- Locks a plug-on plate behind the lower lip of its carrier rail by itself, and opens only with a screwdriver.
- Datum: the lip's lower edge (heights) and the flat back of a rib on the plate (depths).
- The lip is 2.3 mm thick, from 30.4 to 32.7 mm deep; it arrives from behind as the plate swings in.
- Seat: the rib's flat, 9 mm wide, with two 3.1 mm holes on the centreline 7.05 and 14.85 mm up.
- The latch should press lightly up on the lip's edge, to seat the plate's hooks.
- Pull on the plate: up to 190 N at the lip. Snapping on: about 25 N.
- Two toes of a plug, 8 to 10 mm either side of the centreline and from 1.8 mm up, lie just in front of the seat's plane. The spring retains them against about 50 N, at worst 90 N.
- The screwdriver enters through a 6 mm hole, 8.5 mm down.
- 20,000 a year.

Hard stainless 301 strip, 0.7 mm thick and 24 mm wide, gives lock, preload and release in one stamping. Bends have a 2.8 mm inside radius, four thicknesses, and run across the grain.

The foot is riveted to the rib, and its lower part keeps the full width as wings behind the plug's toes. From there a leaf runs back under the lip. Drawn free, it stands 1.2 mm too high, so the lip bends it down. With 31 mm of leaf and some 5 mm of free foot, that gives about 11 N.

The end tilts down at 30 degrees as a ramp. Two barbs, 4.3 mm wide, lie in the same plane and so stand up at its front, 0.2 mm behind the lip. I estimate that they hold about 280 N, to be tested.

A tongue cut from the leaf hangs down with a 6 × 5 mm eye behind the access hole. Levering it down should take about 48 N.

CAD program (OpenSCAD, mm):

```openscad
// Latch spring. A foot, a leaf with a tongue hanging from it, and an arrowhead that is tilted to a ramp, so that its two barbs stand up.
// Origin: the corner where the middle planes of foot and leaf meet, 0.85 above the lip's edge and 0.35 behind the rib's flat; y runs to the back, z up.
// Only SEAT_Y, HOOK_Y, BEAD_Y and LEAF_Y count from the plate's front face, 4.6 in front of the rib's flat.

$fn = 96;

PLAY = 0.2;
LIP_T = 2.3;
SEAT_Y = 35;
HOOK_Y = SEAT_Y + LIP_T + PLAY;
SHEET = 1.2;
EDGE_R = 0.6;
CATCH_R = 0.4;
BEAD_W = 9;
BEAD_H = 3.4;
BEAD_Y = SHEET + BEAD_H;
RIVET_HOLE = 3.1;
LEAF_T = 0.7;
LEAF_R = 2.8;
LEAF_W = 24;
LEAF_SLIT = 1.2;
LEAF_Y = BEAD_Y + LEAF_T / 2;
LEAF_BEND = LEAF_R + LEAF_T / 2;
LEAF_RIVETS = [6.2, 14];
LEAF_FOOT = 18.5;
WING_H = 6.5;  // the foot's wings hold the plug's toes
STEM_W = 13;
BARB_L = 3.8;
BARB_ANGLE = 30;
HEAD_L = 5.6;
KNEE = HOOK_Y - LEAF_Y + BARB_L * cos(BARB_ANGLE) + LEAF_T / 2 * sin(BARB_ANGLE);
NOTCH_AT = KNEE - BARB_L - LEAF_SLIT;
// The tongue is levered down by its eye to release
TONGUE_AT = 22;
TONGUE_W = 9;
TONGUE_L = 11.5;
EYE_W = 6;
EYE_H = 5;
EYE_DOWN = 7;
TONGUE_CUT = [10, 25.5];  // the window that it comes from, along the leaf
eps = 0.01;

barb_w = (LEAF_W - STEM_W) / 2 - LEAF_SLIT;
head = [KNEE + HEAD_L * cos(BARB_ANGLE), -HEAD_L * sin(BARB_ANGLE)];
window = TONGUE_W / 2 + LEAF_SLIT;
window_r = 2;
near = TONGUE_CUT[0];
far = TONGUE_CUT[1];

function heading(a, b) = atan2(b[1] - a[1], b[0] - a[0]);
function normal(h) = [-sin(h), cos(h)];

// The arc at corner p between a and b, shifted by d to the left of the path
function bend(a, p, b, d) =
    let (
        h = heading(a, p),
        turn = (heading(p, b) - h + 540) % 360 - 180,
        r = sign(turn) * LEAF_BEND,
        centre = p - LEAF_BEND * tan(abs(turn) / 2) * [cos(h), sin(h)] + r * normal(h),
        steps = ceil(abs(turn) * $fn / 360)
    )
    [for (i = [0 : steps]) centre - (r - d) * normal(h + turn * i / steps)];

// One side of a strip, at distance d to the left of its path
function strip_side(path, d) =
    let (n = len(path) - 1)
    concat(
        [path[0] + d * normal(heading(path[0], path[1]))],
        [for (i = [1 : n - 1]) each bend(path[i - 1], path[i], path[i + 1], d)],
        [path[n] + d * normal(heading(path[n - 1], path[n]))]
    );

// The plane at depth y, with x and z as its axes; it looks to the front.
module across(y) {
    translate([0, y, 0]) rotate([90, 0, 0]) children();
}

// The plane of the head, tilted about the knee.
module slope() {
    translate([0, KNEE, 0]) rotate([-BARB_ANGLE, 0, 0]) children();
}

// Two copies, a distance apart along x.
module pair(distance) {
    for (side = [-1, 1])
        translate([side * distance / 2, 0]) children();
}

module rounded_rectangle(w, h, r) {
    offset(r = r) square([w - 2 * r, h - 2 * r], center = true);
}

module slit_end() {
    hull()
        for (side = [-1, 1])
            translate([0, side * LEAF_SLIT / 2]) circle(d = LEAF_SLIT);
}

// A bent strip of the latch spring, along [y, z] points of its middle plane.
module leaf(wide, path) {
    left = strip_side(path, LEAF_T / 2);
    right = strip_side(path, -LEAF_T / 2);
    rotate([90, 0, 90])
        linear_extrude(wide, center = true)
            polygon(concat(left, [for (i = [len(right) - 1 : -1 : 0]) right[i]]));
}

module foot_cuts() {
    translate([0, WING_H + LEAF_FOOT / 2])
        pair(BEAD_W + LEAF_W)
            rounded_rectangle(LEAF_W, LEAF_FOOT, 1);
    for (z = LEAF_RIVETS)
        translate([0, z]) circle(d = RIVET_HOLE);
}

// Notches beside the stem, and the tongue's window
module leaf_cuts() {
    translate([0, (NOTCH_AT + KNEE + 1) / 2])
        pair(STEM_W + LEAF_W)
            rounded_rectangle(LEAF_W, KNEE + 1 - NOTCH_AT, EDGE_R);
    hull() {
        translate([0, near + window_r])
            pair(2 * (window - window_r)) circle(window_r);
        translate([-window, far - 1]) square([2 * window, 1]);
    }
    translate([0, far])
        pair(TONGUE_W + LEAF_SLIT) slit_end();
}

module tongue() {
    difference() {
        leaf(TONGUE_W, [[far + eps, 0], [TONGUE_AT, 0], [TONGUE_AT, -TONGUE_L]]);
        across(TONGUE_AT)
            linear_extrude(2 * LEAF_T, center = true)
                translate([0, -EYE_DOWN]) rounded_rectangle(EYE_W, EYE_H, 1);
    }
}

// The barbs lie in the plane of the head
module barbs() {
    slope()
        linear_extrude(LEAF_T, center = true)
            translate([0, (HEAD_L - BARB_L) / 2])
                pair(LEAF_W - barb_w)
                    rounded_rectangle(barb_w, HEAD_L + BARB_L, CATCH_R);
}

difference() {
    union() {
        difference() {
            leaf(LEAF_W, [[0, LEAF_FOOT], [0, 0], [KNEE, 0], head]);
            across(0) linear_extrude(2 * LEAF_T, center = true) foot_cuts();
            linear_extrude(2 * LEAF_R, center = true) leaf_cuts();
        }
        tongue();
        barbs();
    }
    slope()
        linear_extrude(2 * LEAF_T, center = true)
            pair(STEM_W + LEAF_SLIT) slit_end();
}
```
